A pocket in the side of a stage's base holds a sensor board, and needs a lid that a user can take off with the stage bolted down. Measured from the mounting face, the pocket runs from 1.5 to 16.5 mm high and is 31 mm long; the base's side supports the lid only up to 10 mm. The lid's seat is 40.5 mm long and lies 0.91 mm inside the base's side face, beyond which nothing may stand out. M2 threads sit 8 mm high, 17.5 mm to each side of the pocket's middle. Above, the moving table passes 17.5 mm high, and behind the lid a blade slides by, 0.58 mm from the seat's plane. It keeps fingers off the board; 1,000 are needed a year.

The lid has to end flush with the base, so its thickness equals the seat's depth: 0.91 mm stainless sheet. Steel this thin still stands stiffly above the 10 mm where support ends, which matters with a blade moving 0.58 mm behind it.

It measures 40 × 16 mm. That leaves 0.25 mm at each end of the seat. It starts 0.5 mm above the mounting face, so it can't lift the stage off its bed, and ends at 16.5 mm, level with the pocket's top and 1 mm below the passing table.

Two M2 screws with 3 mm countersunk heads sit flush and come out from the side. The upper corners are rounded to 2 mm, since they stand free where hands reach. The plate is laser-cut, countersunk and tumbled to take off the burrs.

The part in CadQuery (millimetres):

```python
"""Side cover, drawn flat: y runs upward from its lower edge, which sits 0.5 mm above the mounting face, and z = 0 is the face on the seat."""

import cadquery as cq

SHEET = 0.91                # thickness, equal to the seat's depth
CLEARANCE = {2: 2.2, 2.5: 2.8, 3: 3.4, 4: 4.5}
COVER_L, COVER_H, COVER_Z, COVER_R = 40, 16, 0.5, 2
COVER_SCREWS, COVER_SCREW_Z = 35, 8
SMALL_HEAD = 3
BOTH = (-1, 1)


cover = (
    cq.Workplane("XY")
    .box(COVER_L, COVER_H, SHEET, centered=(True, False, False))
    .edges("|Z and >Y")
    .fillet(COVER_R)
    .faces(">Z")
    .workplane(origin=(0, 0, SHEET))
    .pushPoints([(i * COVER_SCREWS / 2, COVER_SCREW_Z - COVER_Z) for i in BOTH])
    .cskHole(CLEARANCE[2], SMALL_HEAD, 90)
)

result = cover
```
